1,500 drones a year each need a link that holds the parachute's band and lets go when a servo turns. The servo's arm, 2 mm thick, has a 2.1 mm hole 7.5 mm from its axis and lies with its near face 3.5 mm to one side of the link's line; a push-on keeper 3 mm long follows 0.3 mm behind it. Measured from that hole along the link, a 2.5 mm guide bore runs from 102.7 to 106.7 mm, the band's slot to 110.7, and a second bore to 113.7; the servo draws the link back by 10.6 mm, after which it must be out of the slot yet still in its guide. The band pulls across it with 20 N, outdoors.

The stroke fixes the length. At 116 mm the tip stands 2.3 mm beyond the second bore when locked. Drawn back by 10.6 mm, it lies at 105.4 mm: 1.3 mm clear of the slot, with 2.7 mm left in the guide.

Across the 4 mm slot the band's 20 N bends the pin with 20 × 4 / 4 = 20 N mm. On 2 mm wire that is 20 / 0.785 = 25 MPa, which is little for stainless 304, and the steel needs no coating that could rub off in the guide.

One bent wire does the whole job. The hook is 10 mm long, enough to pass the arm and the keeper, which ends at 8.8 mm. The bend has a 3 mm radius on its centre line, so the wire is already straight where it enters the arm at 3.5 mm. Both ends are pointed by 0.7 mm chamfers, which lead the tip through the eyelet and into the second bore.

CAD program (build123d, mm):

```python
"""Release pin."""

import math
from build123d import *

PLATE_T = 2
LATCH_X = -94
LATCH_Z = 95
FORK_BASE = 9
FORK_LAND = 4
SERVO_AT = (8, 98)
CRANK_R = 7.5
HORN_ANGLE = 45
PIN_D = 2
PIN_POINT = 0.7
PIN_BEND = 3
PIN_PROUD = 9
PIN_HOOK = 10


def around(r, angle, centre=(0, 0)):
    return (centre[0] + r * math.cos(math.radians(angle)), centre[1] + r * math.sin(math.radians(angle)))


CRANK_AT = around(CRANK_R, 180 + HORN_ANGLE, SERVO_AT)
GUIDE_AT = (LATCH_X - PLATE_T / 2 - FORK_BASE + FORK_LAND / 2, LATCH_Z)
PIN_L = round(math.dist(CRANK_AT, GUIDE_AT) + FORK_LAND / 2 + PIN_PROUD)

with BuildPart() as pin:
    with BuildLine():
        FilletPolyline((-PIN_L, 0), (0, 0), (0, PIN_HOOK), radius=PIN_BEND)
    with BuildSketch(Plane.YZ.offset(-PIN_L)):
        Circle(PIN_D / 2)
    sweep()
    chamfer([pin.edges().sort_by(Axis.X)[0], pin.edges().sort_by(Axis.Y)[-1]], PIN_POINT)

result = pin.part
```
